A charcoal vessel in a helium compressor is exchanged every three years by one technician, who reaches it only from the rear. Design the foot under it, so that a single bolt holds it down.

Positions are from the vessel's axis, on a flat deck.

- Front: two fixed tabs, 14 mm wide, centred 30 mm left and right. Their flat undersides are 3.96 mm above the deck and reach from 67 to 50 mm in front of the axis.
- Rear: one 1/4-20 bolt, 72 mm behind the axis. The deck is flat to 84 mm.
- The vessel's lower dome, crown radius 110.4 mm, must clear the deck.
- It may slide back 20 mm before it is lifted out.
- A hose can push or pull with 100 N, 335 mm above the deck.
- 2,000 a year.

The front edge slides under the tabs and the bolt holds the rear, so one spanner frees the foot. The edge lies 65 mm in front of the axis and has 15 mm under the tabs, which the 20 mm of travel can clear. It is 90 mm wide and so covers both tabs fully.

I cut it by laser from 3.04 mm S235 sheet, which welds to the dome and needs no bending. Under the tabs that leaves 0.9 mm of play for sliding. The dome sits in a 48 mm hole and sinks 2.6 mm into it, just clear of the deck.

A push on the hose tips the vessel over the front edge and pulls on the bolt, 137 mm away: 100 × 335 / 137 = 245 N. Beside the hole the plate bends with 245 × 48 / 139 = 85 MPa, about a third of yield. Toward the bolt it narrows, down to 28 mm at its rear end. The 7 mm bolt hole gives the 6.35 mm bolt some play.

The part in CadQuery (millimetres):

```python
"""Adsorber foot."""

import cadquery as cq

BASE_T = 3.04
TAB_X = 100
SUPPLY = (141, 430)
VESSEL_SEAT = 48
VESSEL_BOLTS = 144
ADSORBER_XY = (175, SUPPLY[0])

CLEAR = {3: 3.4, 4: 4.8, 5: 5.5, 6: 7, 8: 9}

toe, heel = TAB_X + 10 - ADSORBER_XY[0], VESSEL_BOLTS / 2 + 10
foot = (
    cq.Workplane("XY")
    .polyline([(toe, -45), (40, -45), (heel, -14), (heel, 14), (40, 45), (toe, 45)])
    .close()
    .extrude(BASE_T)
)
foot = foot.edges("|Z").filter(lambda e: abs(e.Center().x - 40) < 0.1).fillet(20)
foot = foot.edges("|Z and <X").fillet(6)
foot = foot.edges("|Z and >X").fillet(8)
foot = (
    foot.faces(">Z")
    .workplane(origin=(0, 0, 0))
    .hole(VESSEL_SEAT)
    .pushPoints([(VESSEL_BOLTS / 2, 0)])
    .hole(CLEAR[6])
)

result = foot
```
